A ball nut is posted without its screw, and its loose balls must not drop into the bore. Something has to fill that bore until the customer runs the nut onto the screw.

The nut is 42 mm long. Its greased balls leave a free circle of 13.4 mm, and its end wipers leave 14 mm. The screw's root is also 13.4 mm, and the thread starts behind a 10 mm journal, over which this part has to pass so that it meets the thread. It goes into the nut after the balls are laid in, and must not push them out of their grooves. The customer needs something to hold while turning the nut off.

There is no load beyond handling. The carton is 90 mm long inside. The customer throws the part away, so it must cost very little; we use 50,000 a year.

A throwaway sleeve with one even section is cheapest sawn from extruded tube. Polypropylene is cheap, isn't harmed by grease and won't scratch the balls.

The outside is 13.3 mm: 0.1 mm under the balls' free circle, so it slides in but leaves them no room to drop, and just under the screw's root, so the balls pass from one to the other. A 1.2 mm wall gives a 10.9 mm bore, which slips easily over the 10 mm journal.

At 80 mm long it fits the carton and leaves 38 mm outside the nut: room for a stop at each end, and a grip behind the nut when it reaches the thread. One end is tapered by 0.6 mm a side over 2 mm, to 12.1 mm, so that it eases the balls outward into their grooves as it goes in. The tube has no thread: the nut turns and slides on it freely. On the bare tube, nothing stops the nut from sliding right off when the tube is tilted, and then the balls drop out. So, once the wipers are in, a 12 x 3 mm nitrile O-ring, which grease doesn't harm, is pushed on against each end of the nut, with the nut set 10 mm in from the tapered end to make room; stretched over the tube, the rings are about 19 mm across, too big to enter the wipers. They are stock rings, 100,000 a year, and the tube stays a plain sawn length. The customer pulls off only the ring at the plain end, keeps a hand on the nut, and holds that end against the thread.

The model, in build123d:

```python
"""Shipping tube."""

from build123d import *

tube_d, tube_wall, tube_l = 13.3, 1.2, 80  # a 12 x 3 O-ring against each end of the nut keeps it on the tube
nose_l, nose_taper = 2, 0.6  # it eases the balls into their groove

with BuildPart() as tube:
    with BuildSketch():
        Circle(tube_d / 2)
        Circle(tube_d / 2 - tube_wall, mode=Mode.SUBTRACT)
    extrude(amount=tube_l)
    end = tube.faces().sort_by(Axis.Z)[0]
    chamfer(end.outer_wire().edges(), nose_taper, nose_l, reference=end)

result = tube.part
```
